Keeps a servo motor's rear bearing seated in its shield. Datum: the bearing's front face and axis, z forward.

- Bearing 35 x 11. Only its outer ring may be touched; seal and inner ring lie within a diameter of 29.8.
- The shield's face round the bearing lies at z = -0.15.
- Three M3 screws come from behind through the shield, on a 45 circle at 30°, 150° and 270°. There is no access from the front.
- A shaft of 19 turns inside. The plate is slipped over it before the bearing goes on.
- A rotating disc of 47.5 passes at z = 4.6.
- The shaft may be pulled forward with 150 N, against a spring that pushes it rearward with 160 N.
- Dry, up to about 100 °C.
- 20,000 pieces a year.

With no access from the front, the screws need their threads in the plate itself. Mild steel 3 thick gives six turns of M3 and stays 1.6 clear of the turning disc. The spring outweighs the pull, so the plate carries little more than its own clamping.

The bore is 30, so the plate bears on the outer ring from 30 to 35 and touches neither seal nor inner ring. Since the bearing stands 0.15 proud of the shield, tightening the screws nips the ring.

A triangle with rounded corners follows the three screws. It measures 20 from the axis to each flat, which leaves 5 of width beside the bore, and the corners of radius 13 leave 3 outside the threads. The outline and bore are blanked in one stroke, the holes are drilled and tapped, and zinc plating keeps rust out of the bearing.

The part in build123d (millimetres):

```python
"""Bearing plate."""

from math import cos, radians, sin
from build123d import *

CLAMP_PLATE = (30, 40, 13, 3)
CLAMP_CIRCLE = 45


def turned(point, angle):
    x, y = point
    return x * cos(radians(angle)) - y * sin(radians(angle)), x * sin(radians(angle)) + y * cos(radians(angle))


def around(point, count):
    return [turned(point, 360 * k / count) for k in range(count)]


CLAMP_SCREWS = around((0, -CLAMP_CIRCLE / 2), 3)

# Three screws through the shield draw it onto the rear bearing's outer ring
bore, flats, corner, thickness = CLAMP_PLATE
with BuildPart() as plate:
    with BuildSketch() as outline:
        RegularPolygon(flats / 2, 3, major_radius=False, rotation=-90)
        fillet(outline.vertices(), corner)
        Circle(bore / 2, mode=Mode.SUBTRACT)
        with Locations(*CLAMP_SCREWS):
            Circle(3 / 2, mode=Mode.SUBTRACT)  # M3
    extrude(amount=thickness)

result = plate.part
```
